- Closes the open gap round a robot's shoulder reducer, so that fingers and swarf stay out. It turns with the arm's link.
- Datum: the link's flat boss face, Ø133, square to the shoulder axis.
- The fixed shoulder's face, Ø135, is 12 mm from the datum. The two turn against each other through 195 degrees.
- Inside: the reducer's fixed adapter, Ø114.
- Outside: stop lugs leave room up to Ø139.
- The link can be drilled through from its far side.
- The fixed shoulder has a 3 mm notch in its rim, 130 degrees from forward, over the top. The ring must show when the joint is at zero.
- No load. Coolant mist; seen from outside. 300 a year.

The ring carries nothing, so what matters is running clearance and a clean line. I turn it from 6061 tube and paint it with the arm.

The outside is Ø135, flush with the fixed shoulder and 2 mm clear of the lugs. The bore is Ø115, which leaves 0.5 mm all round the adapter. At 11.3 mm wide it stops 0.7 mm short of the shoulder: too narrow for a finger or a large chip, and wide enough not to rub under paint.

That leaves a 10 mm wall, enough for four M4 threads on Ø124. The screws come through the link from its far side, so no heads stand in the gap. The threads go right through, which makes them easy to tap.

A notch 3 mm wide is milled in the rim at 130 degrees, on the shoulder's side. It meets the shoulder's notch at the joint's zero.

CAD program (CadQuery, mm):

```python
"""Guard ring."""

import math
import cadquery as cq

lead = 0.5
mark_d, mark_length = 3, 4  # a notch in a rim; two of them line up across a joint at its zero


def polar(r, angle):
    return (r * math.cos(math.radians(angle)), r * math.sin(math.radians(angle)))


turret_near = 69
shoulder_mark = 130
drive_boss_y = 81
guard_radius, guard_bore, guard_gap = 67.5, 115, 0.7
guard_spots = [polar(62, a) for a in (0, -72, -144, 144)]
guard_screw = 4

guard_width = drive_boss_y - turret_near - guard_gap

result = (
    cq.Workplane("XY")
    .circle(guard_radius)
    .circle(guard_bore / 2)
    .extrude(guard_width)
    .edges("%CIRCLE")
    .chamfer(lead)
    .faces(">Z")
    .workplane(origin=(0, 0, guard_width))
    .pushPoints(guard_spots)
    .hole(guard_screw)
    .pushPoints([polar(guard_radius, shoulder_mark)])
    .circle(mark_d / 2)
    .cutBlind(-mark_length)
)
```
